A four-pronged fork turns in a wok and loosens rice and noodles. The two outer prongs exist; design the inner one, used twice, so 1,600 a year.

Datum: the fork's turning axis, level with the centre line of the 6 mm bar that carries the prongs. X points from the axis to the bar, Y along the bar, Z ahead.

- The bar lies at X 65. The outer prongs leave it at Y −24.9 and 24.9, and end at X 33, Z 151, Y 10.1 and 59.9. All four should be evenly spaced.
- The wok's inside is a sphere of 246.5 mm radius; its centre is 108 mm off the axis and 11.4 mm behind the bar.

In normal work each prong takes 15 N as it dips into the food, once a turn at 75 rpm. A hard lump can catch one alone, and the motor stalls only at 6 N m: about 110 N on the inner tip farther from the axis, and 140 N on the nearer. State what it stands. It meets hot food and daily washing.

Even spacing puts the two prongs at Y ±8.3 on the bar, 16.6 mm apart, with their tips at X 33, Z 151, Y 26.7 and 43.3. Both have the same shape, so one bending program serves them.

Each is an 8 mm stainless 304 rod. It first runs almost straight ahead to X 57, Z 69, and then leans inward and sideways to its tip. The knee has a 250 mm radius, so noodles slide off and nothing lodges there. The gaps are 8.6 mm at the bar and about 7.4 mm in the leaning part. The tips stay 14 mm or more from the wok. The rear end stops 5 mm short of the bar's centre line and is welded to its side.

With 15 N at the very tip the root of a 6 mm rod would see 15 × 158/21.2 = 112 MPa. That is little more than half of the 205 MPa at which it yields, but it comes back 4,500 times an hour, and a fillet weld stands only about 60 MPa so often: it could crack in use. At 8 mm the root sees 15 × 158/50.3 = 47 MPa.

The bar's side of the weld must get stronger too. The bar is held at its middle and carries two prongs on each side: up to 2 × 15 × 158/21.2 = 224 MPa at 6 mm, but 2 × 15 × 158/98.2 = 48 MPa at 10 mm. So its designer is asked for a straight 10 mm rod with four of these 8 mm prongs welded to it, which makes 3,200 prongs a year. The arm that holds the bar must end 2 mm sooner, and the outermost tip then passes the wok at 4 mm. The prongs are cut for that bar and mustn't go on the 6 mm one.

The prong yields from about 65 N, where a 6 mm rod would from about 28 N, but a lump that stalls the motor will still bend it. Standing 140 N would take a rod over 10 mm thick, which would narrow the gaps at the bar to about 6 mm.

The model, in CadQuery:

```python
"""Inner prong, drawn at Y 0: it is used twice, shifted by 8.3 to either side, and twice more, by 24.9, as the outer prongs of the 10 mm bar. The bar's centre line lies at z 226 here, so take 226 off z to get the brief's Z."""

from math import tan
import cadquery as cq

ROD_D, BAR_D = 8, 10  # the prong, and the bar that it is welded to
PRONG = [(65, 0, 226), (57, 0, 295, 250), (33, 35, 377)]


def bent(points):
    """The centre line of a rod through (x, y, z), with a bend's radius as the fourth number."""
    edges, here = [], cq.Vector(points[0])
    for a, b, c in zip(points, points[1:], points[2:]):
        corner = cq.Vector(b[:3])
        before = (corner - cq.Vector(a[:3])).normalized()
        after = (cq.Vector(c[:3]) - corner).normalized()
        leg = b[3] * tan(before.getAngle(after) / 2)
        start, end = corner - before * leg, corner + after * leg
        edges += [cq.Edge.makeLine(here, start), cq.Edge.makeTangentArc(start, before, end)]
        here = end
    return cq.Wire.assembleEdges(edges + [cq.Edge.makeLine(here, cq.Vector(points[-1]))])


def rod(points, d):
    along = cq.Vector(points[1][:3]) - cq.Vector(points[0])
    return cq.Workplane(cq.Plane(points[0], normal=along)).circle(d / 2).sweep(bent(points))


def short_of(point, toward, gap):
    """The point moved a little toward another: where a rod ends on the side of the next."""
    point, toward = cq.Vector(point), cq.Vector(toward)
    return (point + (toward - point).normalized() * gap).toTuple()


INNER_PRONG = [short_of(PRONG[0], PRONG[1][:3], BAR_D / 2), *PRONG[1:]]

result = rod(INNER_PRONG, ROD_D)
```
